We need the hub between a gear motor's shaft and a rubber tyre, for an indoor serving robot with two driven wheels. 400 a year.

Measure everything along the axis, outward from the shaft's shoulder, which is 15 mm across. The shaft is 12 mm in diameter and 23 mm long, with an M5 thread in its end. It has a 4 × 4 × 20 mm parallel key whose top stands 7.5 mm from the axis. A washer, 20 mm across and 4 mm thick, goes under the end screw and must clamp the hub, not the shaft. The tyre has a 107 mm bore and is 32 mm wide, from 4 to 36 mm. Nothing may stand out beyond its outer face.

Inboard, the heads of the motor's screws lie on a 70 mm circle, 9.5 mm across, with their tops 3.25 mm short of the shoulder.

The wheel carries 105 N and passes 4 N·m at most. The floor may be wet.

The torque goes through the key: 4 N·m at 6 mm radius is 670 N, on a flank about 1.3 by 16 mm, so some 30 MPa. Aluminium bears that, and it turns quickly from bar. The 4 mm keyway is broached right through, to 7.8 mm from the axis, which leaves 0.3 mm over the key.

The bore is 24 mm long, 1 mm more than the shaft, so the washer pulls on the hub. Inboard I leave a boss of only 28 mm up to the tyre's edge; it sits well inside the ring of motor screws.

The rim spans the tyre's full 32 mm and is 0.1 mm under its bore for the bond. Outside, the face is dished 12 mm deep and 91 mm wide. Washer and screw head disappear in the dish, and an 8 mm rim stays under the rubber. Six 20 mm holes on a 62 mm circle take out about 0.1 kg.

The part in build123d (millimetres):

```python
"""Wheel hub."""

from build123d import *

GLUE = 0.15  # three times the tyre's bond line
WHEEL_W = 32
TRACK = 360
HUB_D = 107
HUB_L = 24
HUB_BOSS = 28
HUB_DISH = 91
HUB_HOLE = 20
HUB_HOLE_PCD = 62
HUB_KEYWAY = 7.8
FLANGE_X = 150
SHAFT_D = 12
SHAFT_SHOULDER = 10
KEY_B = 4  # width


def near(shapes, points):
    return [shapes.sort_by_distance(Vector(p))[0] for p in points]


RIM_START = TRACK / 2 - WHEEL_W / 2 - FLANGE_X - SHAFT_SHOULDER  # from the hub's inner end

with BuildPart() as hub:
    with BuildSketch(Plane.XZ) as section:
        rim, end = HUB_D / 2 - GLUE / 3, RIM_START + WHEEL_W
        Polygon((SHAFT_D / 2, 0), (HUB_BOSS / 2, 0), (HUB_BOSS / 2, RIM_START), (rim, RIM_START), (rim, end), (HUB_DISH / 2, end), (HUB_DISH / 2, HUB_L), (SHAFT_D / 2, HUB_L), align=None)
        chamfer(near(section.vertices(), [(SHAFT_D / 2, 0), (rim, RIM_START), (rim, end)]), 0.5)
    revolve(axis=Axis.Z)
    with PolarLocations(HUB_HOLE_PCD / 2, 6, 30):
        Hole(HUB_HOLE / 2)
    Box(HUB_KEYWAY, KEY_B, HUB_L, align=(Align.MIN, Align.CENTER, Align.MIN), mode=Mode.SUBTRACT)

result = hub.part
```
